A lead screw in a small weatherproof actuator needs a gear at its rear end. The gear turns the screw, and also clamps the inner ring of its bearing against the screw's collar. Distances run backwards from that ring's rear face.

Interfaces:
- Screw shaft: plain, 6 mm, stainless; it may be cross-drilled.
- Bearing: inner ring 9.6 across at its face. The case wall behind it has a 13.6 hole and ends at 1.5, where the gear room starts.
- Gear room: from 1.5 to 10.5, where the case ends and a cover is fitted last. The cover has a 12.4 hole round the shaft; a shaft seal begins at 17.
- Idler gear: module 1, 18 teeth, 20°, centre 18 away, ratio 1:1.

Duty: 0.95 N m and 510 N along the shaft at peak, both ways. The joint must not work loose. Quantity 300 a year.

One piece does both jobs: a toothed rim with a hub on each side. It is turned from brass, reamed, hobbed and cross-drilled. The 1:1 ratio gives 18 teeth of module 1, 8.4 wide, with 0.3 free to the room's floor.

The front hub is 9 across and 1.8 long. It reaches through the case wall and touches only the bearing's inner ring.

The rear hub, 11 across, ends at 16.2, short of the seal. A 2.5 hole for a spring pin crosses it at 13.2, midway between the teeth and the hub's end. This part of the hub stands outside the open case, so the pin can be driven in from the side before the cover goes on. The shaft is drilled through this hole on the bench, with collar, bearing and gear pressed together: holes drilled apart, each 0.1 out, could leave the ring 0.2 of play. Screw, bearing and gear then stay a set, as another bearing's ring may be 0.12 narrower. A set screw would rely on friction for the 510 N; the pin holds by its shape.

At peak each end of the pin carries 0.95 / 0.006 = 158 N from the torque and 255 N of thrust, 300 N together.

CAD program (CadQuery, mm):

```python
"""Screw gear. The bearing ring's rear face is at z = 188.5 and z runs forwards, so the brief's distances are 188.5 - z."""

import math
import cadquery as cq


def polar(r, angle):
    return (r * math.cos(math.radians(angle)), r * math.sin(math.radians(angle)))


GEAR_TEETH = 18
CASE_Z0 = 178
GEAR_FLOOR = 187
GEAR_Z0 = CASE_Z0 + 0.3
GEAR_Z1 = GEAR_FLOOR - 0.3
THRUST_Z = 188.5
GEAR_HUB_R = 5.5
GEAR_HUB_Z = 172.3
GEAR_PIN = 175.3
GEAR_BORE = 6.02
GEAR_PIN_D = 2.5
SCREW_GEAR_OUT = [(GEAR_HUB_R - 0.3, GEAR_HUB_Z), (GEAR_HUB_R, GEAR_HUB_Z + 0.3), (GEAR_HUB_R, GEAR_Z1), (4.5, GEAR_Z1), (4.5, THRUST_Z)]


def involute(plane, module, teeth, backlash):
    """Involute teeth of 20 degrees, with a tooth on +x."""
    pitch = module * teeth / 2
    base, root, tip = pitch * math.cos(math.radians(20)), pitch - 1.25 * module, pitch + module

    def roll(r):
        pressure = math.acos(min(base / r, 1))
        return math.tan(pressure) - pressure

    def half(r):
        return math.degrees(math.pi / 2 / teeth - backlash / 2 / pitch + roll(pitch) - roll(r))

    outline = plane.moveTo(*polar(root, -half(root)))
    for k in range(teeth):
        middle = 360 / teeth * k
        if k:
            outline = outline.lineTo(*polar(root, middle - half(root)))
        outline = (
            outline.lineTo(*polar(base, middle - half(base)))
            .threePointArc(polar(pitch, middle - half(pitch)), polar(tip, middle - half(tip)))
            .lineTo(*polar(tip, middle + half(tip)))
            .threePointArc(polar(pitch, middle + half(pitch)), polar(base, middle + half(base)))
            .lineTo(*polar(root, middle + half(root)))
        )
    return outline.close()


teeth = involute(cq.Workplane("XY", origin=(0, 0, GEAR_Z0)), 1, GEAR_TEETH, 0.1).extrude(GEAR_Z1 - GEAR_Z0)
hub = (
    cq.Workplane("XZ")
    .polyline([*SCREW_GEAR_OUT, (0, THRUST_Z), (0, GEAR_HUB_Z)])
    .close()
    .revolve(360, (0, 0, 0), (0, 1, 0))
)
bore = (
    cq.Workplane("XY", origin=(0, 0, GEAR_HUB_Z - 1))
    .circle(GEAR_BORE / 2)
    .extrude(THRUST_Z - GEAR_HUB_Z + 2)
)
pin_hole = (
    cq.Workplane("XZ", origin=(0, 0, GEAR_PIN))
    .circle(GEAR_PIN_D / 2)
    .extrude(GEAR_HUB_R + 1, both=True)
)

result = teeth.union(hub).cut(bore).cut(pin_hole)
```
